All cables of a six-axis laboratory machine end at one place on its base, where the cabinet's cables join them. Design what holds the connectors.

- Eighteen feed-throughs: six axes, each with power, encoder and switch. Each has an M16 body, a 19 mm hexagon and a nut of the same size, and takes a 15 mm plug.
- One M5 earth stud beside them.
- It stands on the base's flat, horizontal top. The machine's plugs enter horizontally from one side and the cabinet's from the other, and there must be room to turn each hexagon.
- Someone may pull a cable with 100 N, at any connector.
- Dry room; two machines a year.

Eighteen round holes in a thin upright face suit a laser, and one bend gives the foot. I use 3 mm 5052-H32, which bends well at an inside radius of 3 mm.

Six columns at 30 mm, one to an axis, and three rows at 28 mm, one to a kind of lead, make the panel easy to read. A 19 mm hexagon is 21.9 mm over its corners, so neighbours stay at least 6 mm apart. The holes are 16.2 mm. The earth stud has its own 5.5 mm hole near one edge.

The face is 212 × 106 mm. A 100 N pull at the top row bends the lowest row, 56 mm below. An end column is the worst: spreading at 45°, the pull reaches 56 mm inward and 31 mm out to the edge, and the holes leave about 50 mm of those 87: 5,600 / (50 × 3² / 6) = 75 MPa, well under this sheet's yield of about 190 MPa.

The 36 mm foot has three M5 clearance holes, 150 mm from first to last. The outer corners are rounded to 5 mm.

CAD program (CadQuery, mm):

```python
"""Connector panel."""

import cadquery as cq

CLEARANCE = {3: 3.4, 4: 4.5, 5: 5.5, 6: 6.6, 8: 9}
PANEL_W = 212
PANEL_H = 106
PANEL_FOOT = 36
PANEL_T = 3
PANEL_R = 3
PANEL_PITCH, PANEL_ROWS, PANEL_HOLE, PANEL_CORNER = 30, (86, 30, 58), 16.2, 5  # rows for power, encoder and switches
PANEL_COLUMNS = dict(zip(("X2", "X1", "Z1", "Z2", "Y1", "Y2"), (PANEL_PITCH * (k - 2.5) for k in range(6))))
PANEL_SCREWS = [(-24, y, 0) for y in (-75, 0, 75)]
EARTH_STUD = (0, -97, 72)  # in the panel; the cabinet's earth lead joins it

panel = (
    cq.Workplane("XZ")
    .polyline([(-PANEL_FOOT, 0), (0, 0), (0, PANEL_H), (-PANEL_T, PANEL_H), (-PANEL_T, PANEL_T), (-PANEL_FOOT, PANEL_T)])
    .close()
    .extrude(PANEL_W / 2, both=True)
    .edges(cq.selectors.NearestToPointSelector((-PANEL_T, 0, PANEL_T)))
    .fillet(PANEL_R)
    .edges(cq.selectors.NearestToPointSelector((0, 0, 0)))
    .fillet(PANEL_R + PANEL_T)
    .edges("(|X and >Z) or (|Z and <X)")
    .fillet(PANEL_CORNER)
)
panel = (
    panel.copyWorkplane(cq.Workplane("YZ"))
    .pushPoints([(y, z) for y in PANEL_COLUMNS.values() for z in PANEL_ROWS])
    .circle(PANEL_HOLE / 2)
    .cutBlind(-PANEL_T)
)
panel = (
    panel.copyWorkplane(cq.Workplane("YZ"))
    .pushPoints([EARTH_STUD[1:]])
    .circle(CLEARANCE[5] / 2)
    .cutBlind(-PANEL_T)
)
panel = (
    panel.copyWorkplane(cq.Workplane("XY"))
    .pushPoints(PANEL_SCREWS)
    .circle(CLEARANCE[5] / 2)
    .cutBlind(PANEL_T)
)

result = panel
```
